Twenty of these bars stand in a circle and carry current between two 49 mm conductors on one axis. Heights are from the lower mouth, radii from the axis. The lower conductor (5 mm nose radius) enters 15 to 25 mm; the upper one ends at 68.5 and reaches full diameter at 80.5. Unloaded, the bore is 46.5 mm. Two 3 mm guide plates, centred at 33 and 67, have 4.25 mm slots with floors at radius 33; these stop the bar inward and must keep it trapped through 2.5 mm of outward travel. Three 10 mm coil springs, centred at 17, 51 and 85, surround the bars with their inner side at radius 44 and press 22 N each. Each bar carries 62.5 A, and 1,575 A for 4 s. Room is 110 mm high and 60 mm in radius. Bars are fitted by hand, each standing on a fixture's base level with the lower mouth, and work in indoor air; 400,000 are needed a year.

At 400,000 a year, everything should come from one flat outline. The finger is stamped from 4 mm half-hard copper, shaved on its long edges, tumbled and silver plated, with 0.25 mm of slot clearance for the coatings.

Bulges of 12 mm radius touch the conductors 11 mm from each end. The lower one has 1.22 mm of its 1.25 mm lift at the shortest entry, and the upper one sits 4.5 mm past the taper. Between them the edge steps back to radius 29.

Two notches, 4 mm wide and 4 mm deep, straddle the plates with 0.5 mm on each side. At 2.5 mm of travel, 1.5 mm still overlaps. The spring seats have a 7.5 mm radius, so a 10 mm coil rests on the floor.

The least section is 15 × 4 = 60 mm², or 26 A/mm² in the fault, which warms it about 15 K. The length is 96 mm, which puts the notches off centre: those of a reversed finger miss the plates by 4 mm.

The model, in CadQuery:

```python
"""Finger. Lies flat: x is the distance from the contact's axis, y the height."""

import cadquery as cq

ARM_ENTRY = 27.5  # from the fingers' upper ends to the guide disc
BORE_D = 46.5
BORE_R = BORE_D / 2
FINGER_L = 96
MIDDLE_Z = 51
SPRING_STEP = 34
SPRING_ZS = [MIDDLE_Z + k * SPRING_STEP for k in (-1, 0, 1)]
CREST_IN = 11  # from each end to the crest of its contact bulge
BULGE_ZS = [CREST_IN, FINGER_L - CREST_IN]
FINGER_T = 4
BACK_R = 48
WAIST_R = 29
BULGE_RADIUS = 12
NECK_RADIUS = 3
SEAT_RADIUS = 7.5
SEAT_FLOOR_R = 44
NOTCH_W = 4
NOTCH_DEPTH = 4  # keeps disc and ring trapped at full lift
NOTCH_CORNER = 0.5
FINGER_CORNER = 1.5
TUMBLED_EDGE = 0.4
GUIDE_T = 3
GUIDE_STEP = 34
GUIDE_ZS = [FINGER_L - ARM_ENTRY - GUIDE_T / 2 - k * GUIDE_STEP for k in (1, 0)]

bulge_x = BORE_R + BULGE_RADIUS
finger = (
    cq.Workplane("XY")
    .polyline([(BACK_R, 0), (BACK_R, FINGER_L), (bulge_x, FINGER_L), (WAIST_R, BULGE_ZS[1]),
               (WAIST_R, BULGE_ZS[0]), (bulge_x, 0)])
    .close()
    .extrude(FINGER_T / 2, both=True)
)

# Contact bulges; the finger's ends cut them off flat
bulges = (
    cq.Workplane("XY")
    .pushPoints([(bulge_x, z) for z in BULGE_ZS])
    .circle(BULGE_RADIUS)
    .extrude(FINGER_T / 2, both=True)
)
envelope = cq.Workplane("XY").box(BACK_R, FINGER_L, FINGER_T, centered=(False, False, True))
finger = finger.union(bulges).intersect(envelope)

# Spring seats
seats = (
    cq.Workplane("XY")
    .pushPoints([(SEAT_FLOOR_R + SEAT_RADIUS, z) for z in SPRING_ZS])
    .circle(SEAT_RADIUS)
    .extrude(FINGER_T, both=True)
)
finger = finger.cut(seats)

# Corners of the back and the ends, then the necks of the bulges
finger = finger.edges("|Z and (>X or <Y or >Y)").fillet(FINGER_CORNER)
finger = (
    finger.edges("|Z")
    .filter(lambda e: round(e.Center().x, 2) == WAIST_R)
    .fillet(NECK_RADIUS)
)

# Notches that straddle ring and disc
notches = (
    cq.Workplane("XY")
    .pushPoints([(WAIST_R, z) for z in GUIDE_ZS])
    .rect(2 * NOTCH_DEPTH, NOTCH_W)
    .extrude(FINGER_T, both=True)
)
finger = (
    finger.cut(notches)
    .edges("|Z")
    .filter(lambda e: e.Center().x < WAIST_R + NOTCH_DEPTH + 1
            and min(abs(e.Center().y - z) for z in GUIDE_ZS) < NOTCH_W)
    .fillet(NOTCH_CORNER)
)

finger = finger.faces("|Z").edges().fillet(TUMBLED_EDGE)

result = finger
```
